This wheel carries a 5.5 kg rover through loose, abrasive soil and is its only springing; the axle must ride about 100 mm up. Count from the wheel's middle plane. A steel flange comes from inside and ends on that plane: 24 mm across, 4.5 thick, with three flats 9 mm from the axis and M3 threads on a 17.5 mm circle. A fixed 28 mm nose stands from 5 to 17.5 inward, and a bracket at 21. Outside, a 23.2 x 1.5 mm plate spreads the screws' load, and a 24.2 x 4.6 mm dust cap with a rubber ring must seat 7.5 out and be levered off. The drive gives 3 N m. Landing on concrete off a 100 mm step brings about 360 N, or 540 N where the wheel is stiffest. Twenty a year, with frequent changes of shape, at about $60 each.

Frequent changes at a low price mean printing, and PETG is tough enough to bend. The wheel prints flat on its outer side, so hoop and spokes flex along their layers.

The hoop is 28 mm wide, with twelve cleats that reach a radius of 101 mm. It is pierced by 4.5 mm holes. On a landing the hoop's inner face stretches most, so two unbroken ridges, 5 mm wide, take that strain and the holes end in a trough between them. At the ridges the hoop is up to 8.5 mm deep.

Three spokes leave long spans free to flex. Each rib thickens from 2.2 to 6 mm toward the hoop and flares into it with a 6.5 mm radius; no holes are cut there. I expect about 25 MPa on a landing, against 45 for the plastic, still to be tested.

The hub has a socket for the flange's flats, a 4 mm floor under the plate, and a skirt over the fixed nose against dust. A 3 mm notch in its rim admits a blade.

The model, in build123d:

```python
"""Wheel."""

import functools
import math
from build123d import *

TRACK = 204
CLEAR = {2: 2.4, 3: 3.4, 4: 4.5, 5: 5.5}
LEAD_IN = 0.4  # chamfer at the mouth of a bore
SPINDLE_FLANGE_D = 24
SPINDLE_FLANGE_AT = 97.5
WHEEL_PCD, WHEEL_SCREWS = 17.5, 3
DRIVE_FLAT = 9  # three flats on the wheel mount's flange, between the screws, carry the torque: 13 MPa on the wheel at 3 N m
WHEEL_R, WHEEL_W = 101, 28
HOOP_EDGE_R, HOOP_CROWN_R, HOOP_T, HOOP_BAND, HOOP_BLEND_R = 93.5, 96, 2.2, 16, 7
BAND_T = 5.5  # the hoop is thicker inward at its holes
RIDGE_R, RIDGE_FROM, RIDGE_TO, RIDGE_BLEND_R = 87.5, 7.5, 12.5, 1
TROUGH_W, TROUGH_BLEND_R = 10, 3  # the floor between the ridges
HOOP_LIP_R = 0.6
CLEATS, CLEAT_T, CLEAT_R = 12, HOOP_T, 5
HOOP_HOLE_D, HOOP_HOLE_Z, HOOP_HOLE_STEP = 4.5, 4, 4
SPOKES, RIB_T, RIB_W, WEB_T = 3, HOOP_T, 25, 2
WEB_ROOT, WEB_TIP, WEB_END, WEB_R = 17, 1, 85, 45  # the web's half width at the axis and where it runs out into the rib, and its blend
RIB_ROOT_R = 6.5  # beyond the web the rib bends with the hoop, and blends into it
NECK_T, NECK_W = 6, 18  # as the web runs out, the rib's middle thickens toward the hoop
DISC_AT, DISC_D, DISC_T = 47, 27, HOOP_T
HUB_IN_D, HUB_IN_L, HUB_OUT_D, HUB_OUT_L = 36, 18, 29, 12.6
HUB_SKIRT_D, HUB_PLAY, HUB_FLOOR, HUB_RECESS_D = 30, 0.15, 4, 24.6
HUB_CAP_AT = 7.5
HUB_SCREW_ROOM = 23.6
PRY_W, PRY_Z = 3, 10.5  # a notch through the hub's rim, in which a blade levers the cap out by its lip
LOW = (Align.CENTER, Align.CENTER, Align.MIN)
HIGH = (Align.CENTER, Align.CENTER, Align.MAX)


def sin(angle):
    return math.sin(math.radians(angle))


def cos(angle):
    return math.cos(math.radians(angle))


def circle_points(diameter, count, start=90):
    return [(diameter / 2 * cos(start + 360 * k / count), diameter / 2 * sin(start + 360 * k / count)) for k in range(count)]


def rounded(points):
    """A face through (x, y) or (x, y, corner radius) points."""
    with BuildSketch(mode=Mode.PRIVATE) as face:
        with BuildLine():
            Polyline(*[p[:2] for p in points], close=True)
        make_face()
        for x, y, r in (p for p in points if len(p) == 3):
            fillet(face.vertices().sort_by_distance((x, y, 0))[0], r)
    return face.sketch


def half_section(points):
    """A face of (radius, z) points, to revolve about z."""
    return Plane.XZ * rounded(points)


def circles(builder, diameter):
    """The round edges of this size."""
    return builder.edges().filter_by(GeomType.CIRCLE).filter_by(lambda edge: abs(2 * edge.radius - diameter) < 1e-3)


def hoop_line(share):
    """The hoop's section, that share of its thickness inside its tread: a flat band for the holes, and a bevel to each edge."""
    edge, crown = HOOP_EDGE_R - share * HOOP_T, HOOP_CROWN_R - share * BAND_T
    return [(edge, -WHEEL_W / 2), (crown, -HOOP_BAND / 2, HOOP_BLEND_R), (crown, HOOP_BAND / 2, HOOP_BLEND_R), (edge, WHEEL_W / 2)]


def hoop_inside():
    """The hoop's inner face: from each thin lip over a ridge, and into the trough under the holes."""
    flank = [(HOOP_EDGE_R - HOOP_T, WHEEL_W / 2, HOOP_LIP_R), (RIDGE_R, RIDGE_TO, RIDGE_BLEND_R), (RIDGE_R, RIDGE_FROM, RIDGE_BLEND_R),
             (HOOP_CROWN_R - BAND_T, TROUGH_W / 2, TROUGH_BLEND_R)]
    return [*flank, *[(r, -z, blend) for r, z, blend in reversed(flank)]]


def flange_section(play=0.0):
    """The wheel mount's flange, with a flat between each two screws."""
    with BuildSketch(mode=Mode.PRIVATE) as section:
        Circle(SPINDLE_FLANGE_D / 2 + play)
        RegularPolygon(DRIVE_FLAT + play, WHEEL_SCREWS, major_radius=False, mode=Mode.INTERSECT)
    return section.sketch


def wheel_screws():
    return circle_points(WHEEL_PCD, WHEEL_SCREWS, 0)


def neck_outline(thickness):
    """A spoke's rib along y, from the round stiffener outward: it tapers to this thickness, and flares into the hoop."""
    half = thickness / 2
    root, neck, toe = (RIB_T / 2, DISC_AT), (half, RIDGE_R - RIB_ROOT_R), (half + RIB_ROOT_R, RIDGE_R)
    with BuildSketch(mode=Mode.PRIVATE) as outline:
        with BuildLine():
            Polyline(toe, (toe[0], WHEEL_R), (0, WHEEL_R), (0, DISC_AT), root)
            taper = Line(root, neck)
            TangentArc(neck, toe, tangent=taper % 1)
        make_face()
        mirror(about=Plane.YZ)
    return outline.sketch


@functools.cache
def make_wheel():
    half, inner = WHEEL_W / 2, HOOP_CROWN_R - BAND_T / 2
    with BuildPart() as room:  # all that lies inside the hoop's middle surface
        revolve(half_section([(0, -half), *hoop_line(0.5), (0, half)]), Axis.Z)
    with BuildPart() as cleat:
        plate = rounded([(80, 0.1 - half), (WHEEL_R, 0.1 - half, CLEAT_R), (WHEEL_R, half - 0.1, CLEAT_R), (80, half - 0.1)])
        extrude(Plane.XZ * plate, amount=CLEAT_T / 2, both=True)
        add(room.part, mode=Mode.SUBTRACT)
    with BuildPart() as rib:  # its edges stay thin all along
        sections = ((-RIB_W / 2, RIB_T), (-NECK_W / 2, NECK_T), (NECK_W / 2, NECK_T), (RIB_W / 2, RIB_T))
        loft([Pos(0, 0, z) * neck_outline(thickness) for z, thickness in sections], ruled=True)
        Box(RIB_T, DISC_AT, RIB_W, align=(Align.CENTER, Align.MIN, Align.CENTER))
    with BuildPart() as wheel:
        # spokes: a flat web, crossed by a rib and a round stiffener on each spoke
        crotch = WEB_ROOT / (sin(180 / SPOKES) + cos(180 / SPOKES) * (WEB_ROOT - WEB_TIP) / WEB_END)
        star = []
        for a in range(0, 360, 360 // SPOKES):
            star += [(WEB_END * cos(a) - s * WEB_TIP * sin(a), WEB_END * sin(a) + s * WEB_TIP * cos(a)) for s in (-1, 1)]
            star += [(crotch * cos(a + 180 / SPOKES), crotch * sin(a + 180 / SPOKES), WEB_R)]
        extrude(rounded(star), amount=WEB_T / 2, both=True)
        with PolarLocations(0, SPOKES, -90):
            add(rib.part)
        with PolarLocations(DISC_AT, SPOKES):
            Cylinder(DISC_D / 2, DISC_T, rotation=(0, 90, 0))
        add(room.part, mode=Mode.INTERSECT)
        # hub: a skirt over the drive's nose, a socket for the wheel mount's flange, a recess for plate, screws and cap
        with Locations((0, 0, -HUB_IN_L)):
            Cylinder(HUB_IN_D / 2, HUB_IN_L + WEB_T / 2, align=LOW)
        Cylinder(HUB_OUT_D / 2, HUB_OUT_L, align=LOW)
        mouth = SPINDLE_FLANGE_AT - TRACK / 2 + 0.3
        with Locations((0, 0, mouth)):
            Cylinder(HUB_SKIRT_D / 2, HUB_IN_L, align=HIGH, mode=Mode.SUBTRACT)
        extrude(flange_section(HUB_PLAY), amount=-mouth, dir=(0, 0, -1), mode=Mode.SUBTRACT)
        chamfer(wheel.faces().filter_by(Plane.XY).filter_by_position(Axis.Z, mouth - 0.01, mouth + 0.01)[0].inner_wires()[0].edges(), LEAD_IN)
        with Locations((0, 0, HUB_OUT_L)):
            CounterBoreHole(HUB_SCREW_ROOM / 2, HUB_RECESS_D / 2, HUB_OUT_L - HUB_CAP_AT, HUB_OUT_L - HUB_FLOOR)
        chamfer(circles(wheel, HUB_RECESS_D).group_by(Axis.Z)[-1], LEAD_IN)
        with Locations((-HUB_OUT_D / 2, 0, PRY_Z)):
            Box(HUB_OUT_D - HUB_SCREW_ROOM, PRY_W, HUB_OUT_L, align=LOW, mode=Mode.SUBTRACT)
        with Locations(*wheel_screws()):
            Hole(CLEAR[3] / 2)
        # the crowned hoop, its cleats, and staggered holes between them, except over each spoke's flare
        revolve(half_section([*hoop_line(0), *hoop_inside()]), Axis.Z)
        with PolarLocations(0, CLEATS, 180 / CLEATS):
            add(cleat.part)
        holes = [(360 / CLEATS * n + HOOP_HOLE_STEP * k, z) for n in range(CLEATS) for k in range(-3, 4)
                 for z in ((-HOOP_HOLE_Z, HOOP_HOLE_Z) if k % 2 else (0,))]
        with Locations(*[Rot(0, 0, a) * Pos(inner, 0, z) for a, z in holes if abs(math.remainder(a, 360 / SPOKES)) > HOOP_HOLE_STEP]):
            Cylinder(HOOP_HOLE_D / 2, 3 * BAND_T, rotation=(0, 90, 0), mode=Mode.SUBTRACT)
    return wheel.part


result = make_wheel()
```
